A telescope's eyepiece has two lenses and a field stop, and this part holds them in line. Measure from its rear end, forward.

- Each lens comes in a cell with an M21 × 0.5 thread, 4 mm long, that screws in up to a shoulder. The cell heads are 23.5 mm across.
- The domes of the lenses must stand 56 mm apart. The front one lies 4.2 mm outside its cell's shoulder, the rear one 1.1 mm inside.
- The field stop is a cup, 20.4 mm across, cemented in from the front. Its hole lies in the 0.8 mm wall at its rear and must be within 4 mm of the rear lens's focus, at 41 mm.
- The whole slips from behind into a 26.6 mm bore. It is held by clamping between that bore's end face, at 1.5 mm, and a cup with a 29.5 mm bore and a 28.4 mm shoulder.
- No stray reflections. 200 a year.

The lens spacing sets the length: 56 − 4.2 + 1.1 = 52.9, so 53 mm between the cells' shoulders. The tube is turned from hollow C360 bar, bored and threaded, then blackened.

The body is 22.6 mm outside, which leaves 0.8 mm behind the M21 threads. Each thread runs 5 mm deep, 1 mm more than the cell needs, so the shoulder seats first. Between the threads the bore is 20.5 mm.

One ledge, 2 mm wide with an 18 mm hole, locates the stop. Its front face is 38 mm from the rear end, so the stop's hole lies at 38 to 38.8 mm, 2 to 3 mm from the focus.

At the rear, a rim 29.3 mm across and 1.5 mm thick is what gets clamped. Just ahead of it a land of 26.3 mm, 4 mm long, centres the tube in the 26.6 mm bore. The slimmer body and the cell head pass through freely.

The part in OpenSCAD (millimetres):

```openscad
// Eyepiece tube. z = 0 at its front end; the rear end, from which the brief measures, is at z = 53.
//
// Its rim is clamped between the end of the nipple, which has the 26.6 mm bore, and the cup.

$fn = 96;
eps = 0.01;

SLIP = 0.3;
PITCH = 0.5;
RUN_OUT = 1;
LEAD = 0.35;
LENS_M = 21;
NIPPLE_BORE = 26.6;
CELL_THREAD = 4;
INNER_D = 22.6;
SEAT_D = LENS_M - PITCH;
LEDGE_D = 18;
LEDGE_W = 2;
INNER_RIM_W = 1.5;
EYEPIECE_L = 53;
EYEPIECE_RIM_D = 29.3;
EYEPIECE_LAND = 4;
FIELD_DEPTH = 15;

land_d = NIPPLE_BORE - SLIP;
land_at = EYEPIECE_L - INNER_RIM_W - EYEPIECE_LAND;

// The bore of an inner tube: a ledge for its stop, and a thread at each end for the lens cells.
module cell_sockets(length, ledge_at) {
    thread_l = CELL_THREAD + RUN_OUT;

    difference() {
        children();
        translate([0, 0, -eps])
            cylinder(d = LEDGE_D, h = length + 2 * eps);
        translate([0, 0, -eps])
            cylinder(d = SEAT_D, h = ledge_at + eps);
        translate([0, 0, ledge_at + LEDGE_W])
            cylinder(d = SEAT_D, h = length - ledge_at - LEDGE_W + eps);
        translate([0, 0, -eps])
            cylinder(d = LENS_M, h = thread_l + eps);
        translate([0, 0, length - thread_l])
            cylinder(d = LENS_M, h = thread_l + eps);
    }
}

module land() {
    translate([0, 0, land_at])
        rotate_extrude()
            polygon([
                [0, 0],
                [land_d / 2 - LEAD, 0],
                [land_d / 2, LEAD],
                [land_d / 2, EYEPIECE_LAND],
                [0, EYEPIECE_LAND]
            ]);
}

module rim() {
    translate([0, 0, EYEPIECE_L - INNER_RIM_W])
        cylinder(d = EYEPIECE_RIM_D, h = INNER_RIM_W);
}

module body() {
    cylinder(d = INNER_D, h = EYEPIECE_L);
    land();
    rim();
}

cell_sockets(EYEPIECE_L, FIELD_DEPTH) body();
```
